The owner of our robot vacuum lifts out the dust bin by its cover, then takes the cover off by hand to empty it. Heights are in mm from the bin's rim.

The bin is 138 x 51 outside with 2 mm walls. In the middle of each short end it has a window, 18 wide, from 12 to 28 below the rim, which a fingertip can enter. A filter 80 wide and 10 thick stands at the rear, its front face 14.9 from the bin's rear face and its top 0.5 below the rim. It has a pull tab in the middle, 20 wide and reaching 11 forward, and its head must be pressed back on its seal.

A folding handle turns on 2 mm pins at 44 each side of the middle, 4.5 above the rim; it is 4.4 thick and reaches 23. The robot's lid leaves 8 above the rim.

A stuck bin may be pulled with 40 N. The cover must not close the wrong way round. Quantity: 50,000 a year.

Two catches have to bend each time the bin is emptied, so I mould the cover in PC-ABS, which is tough. Each catch is a tab 21 wide, 1.8 thick and 29 long. Its barb stands about 0.7 mm into the window, where a fingertip presses it free. As the barb slides down the wall, 12 below the tab's root, the root stretches on its outside by up to 1.5 x 1.8 x 0.7 / 12² = 1.3%. A sharp corner there may crack after many emptyings, so it has a radius of 0.5. The tab stands only 0.15 off the bin's wall, and on a square rim the radius would hold the cover up. I therefore ask the bin's designer for a chamfer of 0.7 on the rim's inner edge, 24 long at each catch; it clears the radius by (0.7 + 0.15 - 0.5) / √2 = 0.25.

The handle pulls at 45.5 mm from the middle and the catches hold at 67, so the cover wants to bow and draw the barbs out. A rib under it, 1.4 x 10, makes the 2 mm plate about 16 times stiffer for little plastic. I expect the catches to hold 40 N; that is to be tested.

Behind the rib, two wedges, one on each side of the filter's tab, press its head on to the seal. A lip along the front edge enters the bin before the wedges bear. Two short ribs at the front land on the filter if the cover is turned round.

Two ears carry the handle's pins, and two low bars support it when folded.

The part in FreeCAD (millimetres):

```python
"""Bin cover, as it lies in the robot: the bin's rim is at z = 71, its middle at x = 0, y = -41.9, and +y is forward."""

import math

import FreeCAD as App
import Part
from FreeCAD import Vector

DRAFT = 0.6
THIN = 2
SMALL_CORNER = 0.6  # radius of inside corners at ribs, bosses and where a part passes close
SIDES = (-1, 1)  # left, right
WELL_X = 70
WELL_FRONT = -14
WELL_REAR = -70

BIN_X, BIN_FRONT, BIN_REAR, BIN_TOP = WELL_X - 1, WELL_FRONT - 2.4, WELL_REAR + 2.65, 71
BIN_Y, CATCH_Z, CATCH_W, CATCH_HOLE = (BIN_FRONT + BIN_REAR) / 2, BIN_TOP - 12, 21, (18, 16)  # a fingertip goes into the window
COVER_LIP = 8
COVER_RIB_Y, COVER_RIB_T, COVER_RIB_H = BIN_Y + 3, 1.4, 10  # just ahead of the filter's tab
HANDLE_X, HANDLE_REACH, HANDLE_T = 44, 23, 4.4
HANDLE_Z = BIN_TOP + THIN + 0.3 + HANDLE_T / 2
FILTER_W = 80
FILTER_T = 10
FILTER_TAB = (20, 11)
SEAL_GAP = 2.85
FILTER_FACE = BIN_REAR + THIN + SEAL_GAP + FILTER_T


def rounded(x0, x1, y0, y1, z, r):
    """A rectangular wire at height z, with corners of radius r."""
    centres = ((x0 + r, y0 + r, 180), (x1 - r, y0 + r, 270), (x1 - r, y1 - r, 0), (x0 + r, y1 - r, 90))
    arcs = [Part.makeCircle(r, Vector(x, y, z), Vector(0, 0, 1), a, a + 90) for x, y, a in centres]
    edges = []
    for arc, following in zip(arcs, arcs[1:] + arcs[:1]):
        edges += [arc, Part.makeLine(arc.Vertexes[-1].Point, following.Vertexes[0].Point)]
    return Part.Wire(edges)


def pad(x0, x1, y0, y1, z0, z1):
    """A box from z0 to z1, narrowing by the draft on its way."""
    d = abs(z1 - z0) * math.tan(math.radians(DRAFT))
    low, high = (0, d) if z1 > z0 else (d, 0)
    # a wedge narrows along y, so it is drawn lying down and then stood up
    wedge = Part.makeWedge(
        x0 + low, min(z0, z1), low - y1, high - y1, x0 + high,
        x1 - low, max(z0, z1), -y0 - low, -y0 - high, x1 - high,
    )
    return wedge.rotated(Vector(0, 0, 0), Vector(1, 0, 0), 90)


def figure(corners, way):
    """A polygon extruded along a vector."""
    return Part.Face(Part.makePolygon(corners + corners[:1])).extrude(way)


def turned(shape):
    """A copy turned half round about the bin's middle."""
    return shape.rotated(Vector(0, BIN_Y, 0), Vector(0, 0, 1), 180)


inner = BIN_X - THIN - 0.15
d = THIN * math.tan(math.radians(DRAFT))
plate = Part.makeLoft([
    rounded(-BIN_X, BIN_X, BIN_REAR, BIN_FRONT, BIN_TOP, 5),
    rounded(d - BIN_X, BIN_X - d, BIN_REAR + d, BIN_FRONT - d, BIN_TOP + THIN, 5 - d),
], True, True)
pieces = []

lip = [(0, 0), (-0.08, 2 - COVER_LIP), (-0.9, -COVER_LIP), (-1.9, -COVER_LIP), (-2, 0)]  # enters before the wedge bears
lip = figure([Vector(-inner, BIN_FRONT - THIN - 0.1 + y, BIN_TOP + z) for y, z in lip], Vector(2 * inner, 0, 0))
pieces.append(lip.common(pad(4 - inner, inner - 4, BIN_REAR, BIN_FRONT, BIN_TOP, CATCH_Z)))

for s in SIDES:  # on a reversed cover these ribs land on the filter
    x, y = s * FILTER_W / 4, BIN_FRONT - THIN
    pieces.append(pad(x - 0.75, x + 0.75, y - 9, y - 1.2, BIN_TOP, BIN_TOP - COVER_LIP))

# keeps the cover flat under the handle's pull, and so its catches in their windows
pieces.append(pad(5 - inner, inner - 5, COVER_RIB_Y - COVER_RIB_T / 2, COVER_RIB_Y + COVER_RIB_T / 2, BIN_TOP, BIN_TOP - COVER_RIB_H))

wedge = [(0.02, 0), (0.06, -3), (1.2, -6), (1.9, -6), (2, 0)]  # presses the filter's head on to its seal
for s in SIDES:
    start, end = s * (FILTER_TAB[0] / 2 + 1.5), s * FILTER_W / 2
    pieces.append(figure([Vector(start, FILTER_FACE + y, BIN_TOP + z) for y, z in wedge], Vector(end - start, 0, 0)))

barb = [(-1, 0), (0.75, 0), (0.62, -10), (-0.4, -14), (-1, -14)]  # a finger presses it in through its window
barb_w = CATCH_HOLE[0] - 1
rim_end = (BIN_FRONT - BIN_REAR) / 2 - 5
side = [
    pad(inner - 1.8, inner, BIN_Y - CATCH_W / 2, BIN_Y + CATCH_W / 2, BIN_TOP, CATCH_Z - CATCH_HOLE[1] - 1),
    figure([Vector(inner + x, BIN_Y - barb_w / 2, CATCH_Z + z) for x, z in barb], Vector(0, barb_w, 0)),
    pad(inner - 1.5, inner, BIN_Y + CATCH_W / 2 + 1.5, BIN_Y + rim_end, BIN_TOP, BIN_TOP - 3),
    pad(inner - 1.5, inner, BIN_Y - rim_end, BIN_Y - CATCH_W / 2 - 1.5, BIN_TOP, BIN_TOP - 3),
    pad(HANDLE_X + 0.2, HANDLE_X + 2.8, BIN_Y - 3.5, BIN_Y + 3.5, BIN_TOP + THIN, HANDLE_Z + 2.8),
]
pieces += side + [turned(piece) for piece in side]
cover = plate.multiFuse(pieces).removeSplitter()

hole = Part.makeCylinder(2.15 / 2, 4, Vector(HANDLE_X, BIN_Y, HANDLE_Z), Vector(1, 0, 0))
cover = cover.cut(hole).cut(turned(hole))

# not where bin and filter bear
corners = []
for edge in cover.Edges:
    at = edge.CenterOfMass
    if abs(at.z - BIN_TOP) < 0.01 and abs(at.x) < inner - 1.7 and FILTER_FACE + 1.9 < at.y < BIN_FRONT - 2 * THIN:
        corners.append(edge)
cover = cover.makeFillet(SMALL_CORNER, corners)

# outer roots of the catches, which stretch; the bin's rim needs a chamfer to clear them
corners = []
for edge in cover.Edges:
    at = edge.CenterOfMass
    if abs(at.z - BIN_TOP) < 0.01 and abs(abs(at.x) - inner) < 0.1 and abs(at.y - BIN_Y) < 1:
        corners.append(edge)
cover = cover.makeFillet(0.5, corners)

rests = []  # the folded handle lies on these
for s in SIDES:
    y = BIN_Y + s * (HANDLE_REACH - HANDLE_T / 2)
    rests.append(pad(-10, 10, y - THIN / 2, y + THIN / 2, BIN_TOP + THIN, HANDLE_Z - HANDLE_T / 2))
cover = cover.multiFuse(rests).removeSplitter()

result = cover
Part.show(result)
```
